Fingers hold this grip while they turn a small music box crank, two to three turns a second. It must spin freely on its pin so that it doesn't rub the skin.

Distances are along the pin, from the grip's end nearest the crank arm. The pin is 2.5 mm stainless wire and ends at 7 mm. Two places on it are squeezed flat to 3.4 mm wide, at -1.3 to -0.1 mm and at 5.1 to 6.3 mm, and the grip must stay between them. The outer one is made first, with the grip pushed back toward the arm. No sharp wire may be left within reach.

During assembly a case panel passes over the grip through a 6.5 mm round hole. The worst load is a 15 N push from the side. Expect sweaty hands. 100,000 a year.

The panel's hole limits the diameter, so I take 6 mm, and 8 mm of length for finger and thumb. The knob is turned from C360 brass bar and nickel-plated against sweat, with 0.2 mm chamfers on its edges.

A 2.6 mm bore spins on the 2.5 mm pin but can't pass a 3.4 mm flat. The bore is 5 mm long, which leaves 0.1 mm of play at each end between the flats. Under 15 N the bearing pressure is only 15 / (2.5 x 5) = 1.2 MPa.

Beyond the bore, a recess 4.5 mm wide and 3 mm deep houses the outer flat and the end of the wire, which stops 1 mm inside the knob. Fingers therefore can't touch the wire's cut end. Both diameters are plain drilled steps from one end, so the part is finished in a single holding before plating.

CAD program (OpenSCAD, mm):

```openscad
// Knob.

$fn = 96;

KNOB_D = 6;
KNOB_L = 8;
KNOB_EDGE = 0.2;
KNOB_BORE = 2.6;
KNOB_WEB = 5;
KNOB_RECESS = 4.5;

eps = 0.01;

module chamfered_cylinder(d, h, edge) {
    r = d / 2;
    rotate_extrude()
        polygon([
            [0, 0],
            [r - edge, 0],
            [r, edge],
            [r, h - edge],
            [r - edge, h],
            [0, h]
        ]);
}

difference() {
    chamfered_cylinder(KNOB_D, KNOB_L, KNOB_EDGE);

    translate([0, 0, -eps])
        cylinder(d = KNOB_BORE, h = KNOB_L + 2 * eps);

    translate([0, 0, KNOB_WEB])
        cylinder(d = KNOB_RECESS, h = KNOB_L - KNOB_WEB + eps);
}
```
